- Middle layer of a small winch servo's case: motor below its deck, gears above. Heights from the servo's base, x from its middle.
- Covers: seams at 6 (outline 41 x 20.6) and 27.7. The lower cover's lip enters 0.5, lying 0.7 in. The upper cover must be centred.
- Motor: 17 across, x 10, face at 21.9; boss 4.5 x 1.4; pinion 3.7 across, up to 25.6.
- Upright 1.5 pins: x 1, from 22.2; x 10.45, from 27.2.
- First gear: 15.5 across, x 1, at 23.8 to 25, dropped in from above, thrust face at 24.1.
- Second gear: a bell, 7 inside, over x 10.45; hub face at 30.3.
- Output gear: x -10.1; hub 10.8 across, from 25.8; wheel 17.2 across, from 27.6.
- Bearing, bore 5 x 2, at x -10.1, underside at 25.6, carrying 66 N. A trimmer's 3 mm shaft passes through it, up to 30.3; its 10 mm square body reaches 21.8.
- Four 2 mm screws at ±17.8, ±7.6.
- Lead sleeve, 5.6 x 3, through the -x wall at height 5.2, to be squeezed 0.3.
- 50,000 a year.

Motor and gears load from opposite sides, so this is an ABS moulding cored from above and below, with a 1.3 mm deck between.

The motor's boss pushes into a 4.47 mm hole, which adds hardly any play to the first mesh. The second pin stands almost over the motor shaft. A hood therefore covers the pinion and holds that pin 3 mm deep. The hood is cut away 8 mm from the first gear's axis, so the 15.5 mm wheel drops past it.

The bearing sits on a hollow boss, 4.96 mm outside and 3.2 mm inside. At the deck, where the boss is 5.9 mm across, 66 N on a 3.2 mm lever gives about 12 MPa, which ABS carries. Ribs below the deck lead the trimmer's body in before its shaft meets the funnel.

A lip 0.7 mm high, chamfered at its top, centres the upper cover. The long screw holes narrow from both ends to 2.2 mm at height 17, where two core pins meet.

The model, in CadQuery:

```python
"""Middle case."""

from math import radians, tan
import cadquery as cq

LENGTH = 41
WIDTH = 20.6
CORNER_R = 1.5
WALL = 1.3
DRAFT = 0.5
LOW_SEAM, TOP_SEAM = 6, 27.7
SEAM_GAP = 0.1  # the lips bear, the outer lands stand clear; the seams keep grease in and dust out, not water
LIP_H, LIP_IN, LIP_PLAY = 0.5, 0.7, 0.05
PILOT_H = 0.7
INSIDE_R, ROOT_R, LEAD_IN = 0.5, 0.3, 0.3  # corners of rooms, roots of walls and bosses, mouths of seats
SCREW_X = 17.8
SCREW_Y = 7.6
SCREW_HOLE_D = 2.2
SCREW_WAIST = 17  # height at which the two core pins of a screw hole meet
SCREW_BOSS_R = 2
RIB_T = 0.9
DECK, PAD_H, DECK_RIB_H = 23.4, 0.6, 1.8
HOOD_D, HOOD_CEILING, HOOD_ROOF, HOOD_BOSS_D, HOOD_TOP = 6.6, 26.1, 1.1, 4.2, 30.2
MOTOR_SEAT_D = 4.47  # a push fit on the motor's boss, which leaves the first mesh no play here
WHEEL_ROOM_R = 8  # the first gear drops straight past the open side of the hood
TRIM_HOLE_D, TRIM_FUNNEL = 3.2, 0.8
POCKET_PLAY, POCKET_WALL, PARTITION_X = 0.05, 1, 4.2
NEST_L, NEST_H, NEST_PLAY = 6, 2, 0.2
GUIDE_T, GUIDE_FOOT, GUIDE_KNEE = 1.1, 8, 12.5  # two ribs lead the potentiometer in before its shaft reaches the deck
STAGES = [(10, 50, 0.3, 0.2, 1.2, 0.85, 1.2), (10, 44, 0.35, 0.25, 1.25, 0.85, 1.7), (9, 33, 0.45, 0.25, 1.2, 0.85, 3.1), (10, 27, 0.6, 0.2, 1.15, 0.8, 5)]
CENTRES = [module * (pinion + wheel) / 2 for pinion, wheel, module, *_ in STAGES]
OUTPUT_X = -10.1
MIDDLE_X = OUTPUT_X + CENTRES[3]
MOTOR_X = MIDDLE_X + CENTRES[0]
SECOND_X = MIDDLE_X + CENTRES[1]
MIDDLE_PIN_L = 15.8
SECOND_PIN_L = 10.8
PIN_TOP = 38
PIN_SEAT_D, PIN_SEAT_LEAD_IN = 1.48, 0.2  # each pin is pressed to the floor of its seat in the middle case
PIN_BOSS_D = 4
THRUST_D = 3
LOWER_BEARING, LOWER_BEARING_Z = (5, 8, 2), 25.6  # MR85
RING_SLIP = 0.04
DECK_BOSS_D = 5.9
MOTOR_D = 17
MOTOR_L = 18
POT_W = 10
BOARD_T = 0.8
BOARD_Z = 3.1
BOARD_TOP = BOARD_Z + BOARD_T
MOTOR_FACE = BOARD_TOP + MOTOR_L
LEAD_Z = 5.2
NECK = (5.6, 3)
NOTCH_DRAFT = 3
NECK_SQUEEZE = 0.3  # the case closes on the neck, and so clamps the lead
NOTCH_TOP = LEAD_Z + (NECK[1] - NECK_SQUEEZE) / 2
POCKET_R = MOTOR_D / 2 + POCKET_PLAY + (DECK - WALL - LOW_SEAM) * tan(radians(DRAFT))  # at its mouth
SCREWS = [(sx * SCREW_X, sy * SCREW_Y) for sx in (-1, 1) for sy in (-1, 1)]


def lean(height, angle=DRAFT):
    """How far a drafted wall moves in over this height."""
    return height * tan(radians(angle))


def outline(z, inset=0):
    """The plan of the case, drawn in from its size at the lower seam."""
    plan = cq.Sketch().rect(LENGTH - 2 * inset, WIDTH - 2 * inset).vertices().fillet(CORNER_R - inset)
    return cq.Workplane("XY", origin=(0, 0, z)).placeSketch(plan)


def room(inset, shift=0):
    """The plan of the inside, between the walls and the screw bosses, with all its sides moved in by the shift."""
    side = 12
    boss_r = SCREW_BOSS_R + shift
    x, y = SCREW_X + 0.01, SCREW_Y + 0.01
    within_screws = cq.selectors.BoxSelector((-x, -y, -1), (x, y, 1))
    return (
        cq.Sketch()
        .rect(LENGTH - 2 * (inset + shift), WIDTH - 2 * (inset + shift))
        .rarray(2 * (SCREW_X - boss_r) + side, 2 * (SCREW_Y - boss_r) + side, 2, 2)
        .rect(side, side, mode="s")
        .reset()
        .vertices(within_screws)
        .fillet(boss_r)
        .reset()
        .vertices(-within_screws)
        .fillet(INSIDE_R - shift)
        .reset()
    )


def front_room(shift=0):
    """The plan of the room at the cable end, up to the wall of the motor pocket."""
    return (
        room(WALL, shift)
        .push([(PARTITION_X - shift + LENGTH / 2, 0)])
        .rect(LENGTH, WIDTH, mode="s")
        .reset()
        .push([(MOTOR_X, 0)])
        .circle(POCKET_R + POCKET_WALL + shift, mode="s")
        .reset()
        .vertices(">X")
        .fillet(INSIDE_R - shift)
        .reset()
    )


def disc(z, diameter, x):
    return cq.Workplane("XY", origin=(x, 0, z)).circle(diameter / 2)


def loft(*sections):
    """A body with straight sides through plans at their heights."""
    plans = [plan.moved(cq.Location((0, 0, z))) for z, plan in sections]
    return cq.Workplane("XY").placeSketch(*plans).loft(ruled=True)


def block_plan(x, y, length, width):
    return cq.Sketch().push([(x, y)]).rect(length, width).reset()


def edges_at(body, z, x, reach):
    """The edges at this height that lie within reach of a place on the centre line."""
    return body.edges(
        cq.selectors.BoxSelector((x - reach, -reach, z - 0.01), (x + reach, reach, z + 0.01), boundingbox=True)
    )


def guide_rib(side):
    """A rib on a side wall, drafted toward its sloping foot, that leads the potentiometer to its place under the deck."""
    top, wall = DECK - WALL, WIDTH / 2 - WALL + ROOT_R
    edge = POT_W / 2 + NEST_PLAY
    return loft(*[
        (z, block_plan(OUTPUT_X, side * (inner + wall) / 2, GUIDE_T - 2 * lean(top - z), wall - inner))
        for z, inner in ((GUIDE_FOOT, wall - ROOT_R / 2), (GUIDE_KNEE, edge + lean(top - GUIDE_KNEE)), (top, edge))
    ])


land, lip_top, underside = TOP_SEAM - SEAM_GAP, TOP_SEAM + PILOT_H, DECK - WALL
inset = lean(TOP_SEAM - LOW_SEAM)
bore, _, width = LOWER_BEARING
nest = POT_W / 2 + NEST_PLAY

lip_h = lip_top - land - LEAD_IN
case = (
    outline(LOW_SEAM).extrude(land - LOW_SEAM, taper=DRAFT)
    .union(outline(land, inset + LIP_IN).extrude(lip_h, taper=DRAFT))
    .union(outline(land + lip_h, inset + LIP_IN + lean(lip_h)).extrude(LEAD_IN, taper=30))
)
gear_room = loft((DECK, room(inset + WALL)), (lip_top, room(inset + WALL, -lean(lip_top - DECK))))
case = case.cut(gear_room.faces("<Z").edges().fillet(ROOT_R))

# From below: the room of the potentiometer, the motor pocket, the rebate and the notch for the sleeve
pot_room = loft((LOW_SEAM, front_room()), (underside, front_room(lean(underside - LOW_SEAM))))
motor_pocket = disc(LOW_SEAM, 2 * POCKET_R, MOTOR_X).extrude(underside - LOW_SEAM, taper=DRAFT)
half = NECK[0] / 2
wide = half + lean(NOTCH_TOP - LOW_SEAM, NOTCH_DRAFT)
notch = (
    cq.Workplane("YZ", origin=(-LENGTH / 2 + WALL + LEAD_IN, 0, 0))
    .polyline([(-half, NOTCH_TOP), (half, NOTCH_TOP), (wide, LOW_SEAM), (-wide, LOW_SEAM)])
    .close()
    .extrude(-2 * WALL)
)
case = (
    case.cut(pot_room.faces(">Z").edges().fillet(ROOT_R))
    .cut(outline(LOW_SEAM, LIP_IN - LIP_PLAY).extrude(LIP_H, taper=DRAFT))
    .cut(motor_pocket.faces(">Z").edges().fillet(ROOT_R))
    .cut(disc(LOW_SEAM + LIP_H, 2 * (POCKET_R + lean(LEAD_IN, 30)), MOTOR_X).extrude(2 * LEAD_IN, taper=30))
    .cut(notch)
)

# Under the deck: the motor's collar, the foot of the middle pin, and the nest and guides of the potentiometer
case = case.union(disc(MOTOR_FACE, HOOD_D, MOTOR_X).extrude(underside - MOTOR_FACE))
case = case.union(disc(MOTOR_FACE, PIN_BOSS_D, MIDDLE_X).extrude(underside - MOTOR_FACE))
for side in (-1, 1):
    x = OUTPUT_X + side * (nest + RIB_T / 2)
    case = case.union(loft(
        (underside - NEST_H, block_plan(x, 0, RIB_T, NEST_L)),
        (underside, block_plan(x, 0, RIB_T + 2 * lean(NEST_H), NEST_L + 2 * lean(NEST_H))),
    ))
case = edges_at(case, underside, OUTPUT_X, nest + RIB_T + 0.2).fillet(ROOT_R)
for side in (-1, 1):
    case = case.union(guide_rib(side))

# The hood over the motor pinion carries the second pin
hood_roof_z = HOOD_CEILING + HOOD_ROOF
case = case.union(disc(DECK, HOOD_D, SECOND_X).extrude(hood_roof_z - DECK, taper=1))
case = edges_at(case, DECK, SECOND_X, HOOD_D / 2 + 0.1).fillet(ROOT_R)
case = case.union(disc(hood_roof_z, HOOD_BOSS_D, SECOND_X).extrude(HOOD_TOP - hood_roof_z, taper=1))
case = edges_at(case, hood_roof_z, SECOND_X, HOOD_BOSS_D / 2 + 0.1).fillet(INSIDE_R)
wheel_room = cq.Solid.makeCone(
    WHEEL_ROOM_R, WHEEL_ROOM_R + lean(HOOD_TOP - DECK), HOOD_TOP - DECK, pnt=cq.Vector(MIDDLE_X, 0, DECK)
)
case = case.cut(cq.Workplane(obj=wheel_room))
case = case.cut(disc(MOTOR_FACE, MOTOR_SEAT_D, MOTOR_X).extrude(DECK - MOTOR_FACE))
case = edges_at(case, MOTOR_FACE, MOTOR_X, MOTOR_SEAT_D / 2 + 0.1).chamfer(LEAD_IN)
case = case.cut(disc(DECK, MOTOR_SEAT_D, MOTOR_X).extrude(HOOD_CEILING - DECK, taper=3))
case = case.union(disc(DECK, THRUST_D, MIDDLE_X).extrude(PAD_H))

# The hollow boss of the lower bearing, its rib, and the funnel for the trimmer's shaft
trim_h = LOWER_BEARING_Z + width - underside
case = (
    case.union(
        cq.Workplane("XY", origin=(OUTPUT_X, 0, DECK)).rect(RIB_T, WIDTH - 2 * WALL).extrude(DECK_RIB_H, taper=1)
    )
    .union(disc(DECK, DECK_BOSS_D, OUTPUT_X).extrude(LOWER_BEARING_Z - DECK, taper=1))
    .union(disc(LOWER_BEARING_Z, bore - RING_SLIP, OUTPUT_X).extrude(width).faces(">Z").edges().chamfer(LEAD_IN))
    .cut(disc(underside, TRIM_HOLE_D + 2 * lean(trim_h), OUTPUT_X).extrude(trim_h, taper=DRAFT))
    .cut(disc(underside, TRIM_HOLE_D + 2 * TRIM_FUNNEL, OUTPUT_X).extrude(TRIM_FUNNEL, taper=45))
)

# Pin seats with their lead-ins, and screw holes that narrow to a waist
for x, length, mouth in ((MIDDLE_X, MIDDLE_PIN_L, DECK + PAD_H), (SECOND_X, SECOND_PIN_L, HOOD_TOP)):
    case = (
        case.copyWorkplane(cq.Workplane("XY", origin=(0, 0, mouth)))
        .pushPoints([(x, 0)])
        .cskHole(PIN_SEAT_D, PIN_SEAT_D + 2 * lean(PIN_SEAT_LEAD_IN, 30), 60, depth=mouth - PIN_TOP + length)
    )
waist_r = SCREW_HOLE_D / 2
screw_hole = (
    cq.Workplane("XZ")
    .polyline([
        (0, LOW_SEAM),
        (waist_r + lean(SCREW_WAIST - LOW_SEAM), LOW_SEAM),
        (waist_r, SCREW_WAIST),
        (waist_r + lean(lip_top - SCREW_WAIST), lip_top),
        (0, lip_top),
    ])
    .close()
    .revolve(360, (0, 0, 0), (0, 1, 0))
)
for x, y in SCREWS:
    case = case.cut(screw_hole.translate((x, y, 0)))

result = case
```
